The forearm's turning tube carries a robot's wrist and rolls ±300° in the elbow housing, outdoors. 500 a year. Measure forward from the elbow's centre.

- Taper roller bearings: 130 bore from −202 to −170, 150 bore from 215 to 253.
- Seals: on 100 mm at −335 to −323, on 170 mm at 255 to 270.
- A 120-bore gear wheel, shrunk on with 0.06 mm and a 20 mm key, from −203 back to −285. An M110 × 2 nut, 19 wide, holds it. A 1 mm shim ring between wheel and rear bearing sets the preload of both bearings.
- Next link: face at 620, twelve M12 and one 8 mm dowel on a 216 circle, 150 spigot 6 long.

Bending reaches 3.9 kN m at the front bearing and fades to nothing at the rear one. Torque is 850 N m, 1,700 at peak. Four cables run down the middle and need 60 mm. A hand opening of 100 × 40 is wanted near 410.

One casting in ductile iron, with a cored bore and turned seats, replaces a tube with welded ends and keeps all seats on one axis.

Diameters step down toward the rear, so bearings, wheel and nut slide on from that end. The front bearing goes on from the rear too, against a shoulder at 253. The bore narrows to 76 mm under the nut, still clear of the cables.

Ahead of the bearings the tube is 188 mm outside with a 10 mm wall. The weakest place is the neck behind the front bearing, 140 over 118 mm: 3.6 kN m / 133,000 mm³ = 27 MPa, low for this iron.

The front collar is 244 mm across and 22 thick, drilled through so that the M12 heads sit behind it. Its recess is 8 mm deep for the 6 mm spigot. The hand opening is 110 × 44 mm, in a raised flat pad that takes a cover.

CAD program (CadQuery, mm):

```python
"""Forearm tube."""

import math
import cadquery as cq

STOCK = 3
TUBE_KEY = (20, 12, 56)
NOSE_X = 270
BEARING_X = -202
SHIM, SHRINK_FIT = (130.5, 144, 1), 0.06  # the shrink fit alone carries 3.8 kN m; the key only backs it up
TUBE_END = 620
TUBE_R = 94
COLLAR_R = 122
COLLAR_T = 22
COLLAR_PILOT = 150
COLLAR_EDGE = 1
TUBE_SEATS = [(49, -342), (50, -340), (50, -308), (53.5, -308), (55, -306.5), (55, -278), (59, -278), (60 + SHRINK_FIT / 2, -277), (60 + SHRINK_FIT / 2, BEARING_X - SHIM[2]), (64.5, BEARING_X - SHIM[2]),
              (65.015, BEARING_X), (65.015, -165), (70, -160), (70, 205), (75.015, 214), (75.015, 253), (84, 253), (85, 255), (85, 274), (104, 274)]
TUBE_BODY = [(104, 284, 4), (TUBE_R, 296, 12), (TUBE_R, TUBE_END - COLLAR_T),
             (COLLAR_R - COLLAR_EDGE, TUBE_END - COLLAR_T), (COLLAR_R, TUBE_END - COLLAR_T + COLLAR_EDGE),
             (COLLAR_R, TUBE_END - COLLAR_EDGE), (COLLAR_R - COLLAR_EDGE, TUBE_END)]
TUBE_BORE = [(COLLAR_PILOT / 2 + 1, TUBE_END), (COLLAR_PILOT / 2, TUBE_END - 1), (COLLAR_PILOT / 2, TUBE_END - 8), (66, TUBE_END - 8)]
TUBE_ROOM = [(66, 596, 6), (84, 575, 12), (84, 310, 12), (59, 270, 12), (59, -140, 20), (38, -200, 20), (38, -342)]
HATCH, HATCH_SIZE, HATCH_SLOT = (97, 0, 410), (74, 170, 10), (44, 110)
HATCH_BOLTS = [(0, -73), (0, 73)]
TUBE_KEY_Z = -243
TUBE_SEAT = (-TUBE_R - 1, 0, NOSE_X + 30)


def turned(profile):
    """A profile of (radius, z, fillet) revolved about z."""
    path = cq.Workplane("XZ").moveTo(*profile[0])
    for before, corner, after in zip(profile, profile[1:], profile[2:] + profile[:1]):
        p = cq.Vector(*corner[:2])
        if len(corner) > 2:
            r = corner[2]
            a = (p - cq.Vector(*before[:2])).normalized()
            b = (cq.Vector(*after[:2]) - p).normalized()
            turn = a.getAngle(b)
            leg = r * math.tan(turn / 2)
            start, end = p - a * leg, p + b * leg
            middle = p + (b - a).normalized() * (r / math.cos(turn / 2) - r)
            path = path.lineTo(start.x, start.y).threePointArc((middle.x, middle.y), (end.x, end.y))
        else:
            path = path.lineTo(p.x, p.y)
    return path.close().revolve(360, (0, 0), (0, 1))


def oblong(w, h, r):
    return cq.Sketch().rect(w, h).vertices().fillet(r)


def drill(d, depth, tip=140):
    """A blind hole below the origin, with the cone of the drill's point."""
    r = d / 2
    return turned([(0, 0), (r, 0), (r, -depth), (0, -depth - r / math.tan(math.radians(tip / 2)))])


def hatch_boss(draft=4, edge=0.5):
    """The drafted boss up to the hatch face, with its rim broken at 45 degrees."""
    w, h, r = HATCH_SIZE[0] + 6, HATCH_SIZE[1] + 6, HATCH_SIZE[0] / 2 + 1
    height = 18 - STOCK
    slope = math.tan(math.radians(draft))
    rim = (1 + edge - height * slope) / (1 - slope)
    inset = (height - rim) * slope
    x, y, z = HATCH
    boss = cq.Workplane("YZ", origin=(x - height, y, z)).placeSketch(oblong(w, h, r)).extrude(height - rim, taper=draft)
    top = (
        cq.Workplane("YZ", origin=(x - rim, y, z))
        .placeSketch(oblong(w - 2 * inset, h - 2 * inset, r - inset))
        .extrude(rim, taper=45)
    )
    return boss.union(top)


tube = turned([(0, TUBE_SEATS[0][1]), *TUBE_SEATS, *TUBE_BODY, (0, TUBE_END)])
tube = tube.union(hatch_boss())
tube = tube.cut(turned([(0, TUBE_END), *TUBE_BORE, *TUBE_ROOM, (0, TUBE_ROOM[-1][1])]))

# hatch and its tapped holes
tube = tube.cut(cq.Workplane("YZ", origin=HATCH).placeSketch(oblong(*HATCH_SLOT, 10)).extrude(-18))
tube = tube.cut(cq.Workplane("YZ", origin=HATCH).pushPoints(HATCH_BOLTS).circle(6 / 2).extrude(-16.5))

# At the tube's zero roll a gauge's two pins enter this seat and its mate on the elbow housing.
tube = tube.cut(drill(6, 9, tip=118).rotate((0, 0, 0), (0, 1, 0), -90).translate(TUBE_SEAT))

# keyseat
tube = tube.cut(
    cq.Workplane("YZ", origin=(52.5, 0, TUBE_KEY_Z)).placeSketch(oblong(TUBE_KEY[0], TUBE_KEY[2], 8)).extrude(8)
)

# collar screws and dowel
tube = tube.cut(
    cq.Workplane("XY", origin=(0, 0, TUBE_END)).polarArray(216 / 2, 15, 360, 12).circle(13.5 / 2).extrude(-COLLAR_T - 1)
)
tube = tube.cut(drill(8, 11).translate((0, 108, TUBE_END)))

result = tube
```
